- Closes the outer end of a motor pod from below and lets out the light of LEDs inside, so that people on the ground can see the arm tip.
- Datum: the rotor's axis at the pod's lower rim; x runs outward, depth downward.
- The rim is a teardrop: 34 mm radius about the axis, 14 mm about x = 41 mm, with a 1.7 mm wall.
- The motor's fixed flange, 34 mm in radius, closes the rest of the pod. Sealant fills the seam.
- The motor's bell, also 34 mm in radius, spins from 14.5 mm depth down, and its magnet ring, 33 mm in radius, from 5.5 mm. The blades turn below 31 mm.
- The LED board lies 1 mm above the rim.
- Spray, sun, -20 to 50 °C.
- 40,000 a year.

The light has to leave sideways as well as down, so a flat window won't do. A hollow dome reaches 21 mm below the rim, where its sloping sides show past the motor. It still ends 10 mm above the blades.

Smoked polycarbonate passes the light, hides the board and survives knocks. It comes from a polished two-plate mould.

The flange is 1.5 mm thick and follows the teardrop, so it can be bonded to the pod's wall. Only the dome's two outer corners stand past the rim, by up to 0.5 mm, and the hollow narrows the bond there from 1.7 to 1.0 mm. Its inner edge is an arc of 34.2 mm radius, which leaves 0.2 mm to the motor's flange for the sealant.

The dome is 19 x 26 mm at the rim and 7.8 x 18 mm at its tip. Nearly all of the taper in length is on the outer side. The inner side stays almost upright, about 35 mm from the axis, and so keeps more than 1 mm from the spinning bell. The walls are meant to be 1.5 mm throughout, for an even tint and clean filling. As drawn, the outer side grows from 1.4 mm at the rim to 2.1 mm at the tip, and the flanks reach 1.8 mm, so the tip would look darker and could sink. Before the mould is cut, the hollow's tip must grow by 0.7 mm on the outer side and 0.3 mm on each flank.

CAD program (CadQuery, mm):

```python
"""Lamp cover."""

import math
import cadquery as cq

COVER_T = 1.5
POD_R = 34
POD_NOSE_R = 14
POST_X = 41


def rounded(width, height, radius, at):
    sketch = cq.Sketch().rect(width, height).vertices().fillet(radius).reset()
    return sketch.moved(cq.Location(cq.Vector(*at)))


def teardrop(z, large, small, length):
    """Two circles, at the origin and at x = length, with their tangents."""
    c = (large - small) / length
    s = math.sqrt(1 - c * c)
    return (
        cq.Workplane("XY", origin=(0, 0, z))
        .moveTo(large * c, large * s)
        .threePointArc((-large, 0), (large * c, -large * s))
        .lineTo(length + small * c, -small * s)
        .threePointArc((length + small, 0), (length + small * c, small * s))
        .close()
    )


def taper(*sections):
    """A solid with straight, drafted sides between its sections."""
    return cq.Workplane(obj=cq.Solid.makeLoft([section.val() for section in sections], True))


def pod_plan(z, less):
    return teardrop(z, POD_R - less, POD_NOSE_R - less, POST_X)


def lamp_dome(wall=0.0):
    sections = [
        rounded(length - 2 * wall, width - 2 * wall, r - wall, (x, 0, z))
        for z, x, length, width, r in (
            (0, 44.4, 19, 26, 9.2),
            (-11 + 0.4 * wall, 42.6, 14.6, 22.5, 7.1),
            (-21 + wall, 39.4, 7.8, 18, 3.6),
        )
    ]
    return cq.Workplane("XY").placeSketch(*sections).loft(ruled=True)


def make_lamp_cover():
    pod = cq.Workplane("XY").circle(POD_R + 0.2).extrude(-COVER_T)
    behind = (
        cq.Workplane("XY", origin=(-POD_R, -POD_R, -COVER_T))
        .box(POD_R + 25, 2 * POD_R, COVER_T, centered=False)
    )
    return (
        taper(pod_plan(-COVER_T, 0.1), pod_plan(0, 0))
        .cut(pod)
        .cut(behind)
        .union(lamp_dome())
        .cut(lamp_dome(COVER_T))
    )


result = make_lamp_cover()
```
